A level arm on the rover's front mast holds the weather instruments out to one side. All places here are along the arm, from the mast's axis.

At 0 a clamp 43 mm wide grips the arm; its bore is for 28 mm pipe. At -428 a second clamp, 36 mm wide and with the same bore, carries the wind sensor's pole. With clamp, pole and sensor that is 0.6 kg. An upright M6 bolt through clamp and arm keeps it from twisting. Between them, the 0.3 kg data logger sits on top of the arm. Two upright M6 screws hold it at -252 and -162, each in a spacer sleeve of 9 mm outside diameter that must pass through the arm.

Count on jolts of three times the weight, and on rain. Two a year are needed.

Both clamps are bored for 28 mm pipe, so the arm is a length of that pipe, in 6063-T6, sawn and drilled in a jig. With a 1.2 mm wall it is light, and strong enough. At three times the weight, the arm's own included, 9.6 N m at the edge of the mast's clamp gives 15 MPa. The logger's hole nearest the mast cuts the pipe at its top and bottom, and with 5.5 N m the section left there sees 14 MPa. At the hole's rim the stress peaks at about three times that, some 42 MPa. This is the arm's most stressed place, but still below the 70 MPa or so that 6063-T6 bears for 500 million load cycles.

The arm is 510 mm long, from -460 to +50. That leaves 14 mm beyond the pole's clamp and 28 mm beyond the mast's, so both grip over their full width and the open ends can take plugs.

There are three upright holes through both walls. The two for the logger are 9.2 mm, so the sleeves pass through and take the screws' force instead of the thin pipe. The one at -428 is 6.6 mm, for the bolt that stops the clamp from turning.

CAD program (build123d, mm):

```python
"""Weather arm."""

from functools import cache
from build123d import *

X, Y, Z = Vector(1, 0, 0), Vector(0, 1, 0), Vector(0, 0, 1)
UP = (Align.CENTER, Align.CENTER, Align.MIN)
CLEAR = {3: 3.4, 4: 4.5, 5: 5.5, 6: 6.6, 8: 9, 10: 11, 12: 12.5}  # clearance holes
DOWEL_D = 4  # slotted spring pins, in drilled holes
PIPE_D = 28
PIPE_WALL = 1.2
SLEEVE_HOLE = 9.2
ARM_FROM = -460
ARM_TO = 50
THIN_MAST_X = -428
LOGGER_X = -207
LOGGER_BOLTS = (-45, 45)


def facing(point, way, x=None):
    """A place at point whose z axis is way."""
    return Plane(origin=point, z_dir=way, x_dir=x).location


def drill(d, depth, way, *points):
    """Holes in the piece that is being built, from the points along way."""
    with Locations(*[facing(p, way) for p in points]):
        Cylinder(d / 2, depth, align=UP, mode=Mode.SUBTRACT)


def pipe_section(d, wall):
    with BuildSketch() as section:
        Circle(d / 2)
        Circle(d / 2 - wall, mode=Mode.SUBTRACT)
    return section.sketch


def length_of(section, way, start, end):
    """A length of stock along an axis; the section's y is up, or -x in upright stock."""
    across = Y if way == Z else Z.cross(way)
    extrude(Plane(origin=way * start, z_dir=way, x_dir=across) * section, amount=end - start, dir=way)


def pipe(way, start, end, sleeves=(), bolt=None, wall=PIPE_WALL, lead_in=0, dowels=()):
    """A frame pipe. sleeves, dowels: the places of upright and of level holes along it. bolt: the place and the way of the hole for the bolt through the pole's clamp."""
    with BuildPart() as tube:
        length_of(pipe_section(PIPE_D, wall), way, start, end)
        if lead_in:
            chamfer(tube.edges().filter_by(GeomType.CIRCLE).group_by(SortBy.RADIUS)[-1], lead_in)
        if dowels:
            drill(DOWEL_D, PIPE_D, Y, *[way * s - Y * PIPE_D / 2 for s in dowels])
        if sleeves:
            drill(SLEEVE_HOLE, PIPE_D, Z, *[way * s - Z * PIPE_D / 2 for s in sleeves])
        if bolt:
            drill(CLEAR[6], PIPE_D, bolt[1], way * bolt[0] - bolt[1] * PIPE_D / 2)
    return tube.part


@cache
def make_weather_arm():
    return pipe(X, ARM_FROM, ARM_TO, [LOGGER_X + x for x in LOGGER_BOLTS], (THIN_MAST_X, Z))


result = make_weather_arm()
```
